- Makes the last joint of a robot thumb bend along with the joint before it.
- Datum: the centre of a fixed post, 3.98 mm across, on which the part turns.
- The other end holds a 2 mm pin in the thumb's tip. With the thumb open, that pin is at x = 9.2, y = 30.3 mm. The tip has a slot 3.2 mm wide for the part.
- A fixed bush 4.8 mm across stands at x = 0, y = 8.7 mm, in the part's plane.
- As the thumb bends, the part turns 39° clockwise about the post.
- Load: 15 N at the thumb's end, 28 mm from the last joint, acts on the part with an arm of 8.15 mm at full bend. That is 52 N in compression.
- Play at the pins shows up at the thumb's pad, so keep it small.
- 500 a year, in dry rooms.

A straight bar will not do: the line between the two pins passes 2.5 mm from the bush's centre, and the bush alone has a radius of 2.4 mm. So the link bows round it. Its inner edge is an arc of 2.7 mm radius about the bush, which leaves 0.3 mm with the thumb open. Bending the thumb swings the link away, and the gap grows.

The bow is 3 mm wide and its middle lies 1.7 mm off the line of force. In 3 mm plate, 52 N gives 52 × 1.7 / 4.5 + 52 / 9 = 25 MPa. Aluminium 7075-T6 is ample and light.

The outline is laser-cut. A laser edge is too rough for a pivot, so both holes are drilled and reamed in a jig, to 4.00 and 2.03 mm. That keeps the play at 0.02 to 0.03 mm per pin. The thickness leaves 0.2 mm in the tip's slot. The link is tumbled and anodised.

The part in build123d (millimetres):

```python
"""Tip link. The post's centre, the brief's datum, is at x = 66.2, y = 40.3 here; the axes point the same way, and the plate lies from z = 0 to 3."""

import math
from collections import namedtuple
from build123d import *

PZ = (0, 0, 1)
NZ = (0, 0, -1)
SCREW_D = 2.845  # No. 4-40 UNC, a size in the table of pitches; this part has no thread
PITCH = {1.6: 0.35, 2: 0.4, 2.5: 0.45, SCREW_D: 0.635, 3: 0.5}
LEAD_IN = 0.3
PIN_D, EYE_PLAY = 2, 0.03  # ISO 8734 m6 pins: a push fit in holes reamed H7, running in the eyes
EYE_D = PIN_D + EYE_PLAY


def polar(centre, radius, angle):
    return centre[0] + radius * math.cos(math.radians(angle)), centre[1] + radius * math.sin(math.radians(angle))


LINK_T = 3
KNEE_PIN = (66.2, 49)
TIP_ROOT = (66.2, 40.3)
TIP_PIN = (84.8, 67.2)
TIP_ARM = 10
TIP_ARM_ANGLE = 160
TIP_END = polar(TIP_PIN, TIP_ARM, TIP_ARM_ANGLE)
KNEE_BUSH_D = 4.8
POST_WAIST = 4
Bore = namedtuple("Bore", "at along d depth kind sink blind", defaults=("drill", 0, False))


def pilot_depth(bore):
    return bore.depth + (3 * PITCH[bore.d] if bore.kind == "tap" else 0.6 if bore.kind == "ream" else 0)


def pilot_d(bore):
    return round(20 * (bore.d - (PITCH[bore.d] if bore.kind == "tap" else 0.15 if bore.kind == "ream" else 0))) / 20


def peg(at, along, d, length, mode=Mode.ADD):
    with Locations(Plane(at, z_dir=along)):
        Cylinder(d / 2, length, align=(Align.CENTER, Align.CENTER, Align.MIN), mode=mode)


def drill(bores):
    for b in bores:
        peg(b.at, b.along, b.d, b.depth, Mode.SUBTRACT)
        if b.blind:
            peg(b.at, b.along, pilot_d(b), pilot_depth(b), Mode.SUBTRACT)
        if b.sink:
            with Locations(Plane(b.at, z_dir=b.along)):
                Cone(b.sink / 2, 0, b.sink / 2, align=(Align.CENTER, Align.CENTER, Align.MIN), mode=Mode.SUBTRACT)


def lobes(circles):
    """Tangents and arcs round circles (x, y, r), anticlockwise; r < 0 is a hollow, r = 0 a corner."""
    normals = [math.degrees(math.atan2(b[1] - a[1], b[0] - a[0]) - math.acos((a[2] - b[2]) / math.dist(a[:2], b[:2]))) for a, b in zip(circles, [*circles[1:], circles[0]])]
    with BuildSketch() as sketch:
        with BuildLine():
            for k, (c, following) in enumerate(zip(circles, [*circles[1:], circles[0]])):
                come, go = normals[k - 1], normals[k]
                if c[2]:
                    turn = (go - come) % 360 if c[2] > 0 else -((come - go) % 360)
                    ThreePointArc(*(polar(c, c[2], come + turn * f) for f in (0, 0.5, 1)))
                Line(polar(c, c[2], go), polar(following, following[2], go))
        make_face()
    return sketch.sketch


def raise_z(sketch, z0, z1, mode=Mode.ADD):
    extrude(Plane.XY.offset(z0) * sketch, z1 - z0, dir=PZ, mode=mode)


def plate_bores(thickness, *holes):
    return [Bore((*at, thickness), NZ, d, thickness, "ream", d + LEAD_IN) for at, d in holes]


TIP_LINK_BORES = plate_bores(LINK_T, (TIP_ROOT, POST_WAIST), (TIP_END, EYE_D))
circles = [(*TIP_ROOT, 3), (*KNEE_PIN, 5.7), (*TIP_END, 2.2), (*KNEE_PIN, -KNEE_BUSH_D / 2 - 0.3)]
thickness = LINK_T
bores = TIP_LINK_BORES

with BuildPart() as part:
    raise_z(lobes(circles), 0, thickness)
    drill(bores)

result = part.part
```
